An aluminium piston, 47.5 mm across, slides 18.85 mm in an anodised 48 mm bore. Something must keep the two metals apart. The piston has a groove for it, 44.9 mm in diameter and 3.15 mm wide, with solid rims on both sides. The part has to go on over a rim by hand, and come off the same way at service.

The rack on the piston presses it sideways with up to 500 N at this groove. The bore is greased, the air is dry to damp, and the part should last 400,000 cycles. Two go into each actuator, so 6,000 a year.

Acetal slides well on greased anodised aluminium and springs back after being opened, so the part is an injection-moulded ring with a 1.5 mm slit. The slit lets it open over the rim and takes up growth when it warms.

It is 47.85 mm outside, 0.15 mm under the bore. That gives 0.075 mm of play a side, while the piston has 0.25 mm, so the ring touches first. The wall is about 1.5 mm and fills the groove down to its floor. At 3 mm wide it has 0.15 mm of side play.

The load spreads over 3 x 48 mm: 500 N / 144 mm² = 3.5 MPa, which is low for acetal.

The part in build123d (millimetres):

```python
"""Guide ring."""

from build123d import *

CYL_D = 48
PISTON_BAND = (44.9, -11.05, 3.15)
BAND_PLAY = 0.15


def tube(inside, outside, length, z=0):
    with BuildPart() as ring:
        with BuildSketch(Plane.XY.offset(z)):
            Circle(outside / 2)
            Circle(inside / 2, mode=Mode.SUBTRACT)
        extrude(amount=length)
    return ring.part


seat = PISTON_BAND
bore = CYL_D

with BuildPart() as band:
    add(tube(seat[0], bore - BAND_PLAY, seat[2] - 0.15))
    Box(bore, 1.5, 10, align=(Align.MIN, Align.CENTER, Align.CENTER), mode=Mode.SUBTRACT)

result = band.part
```
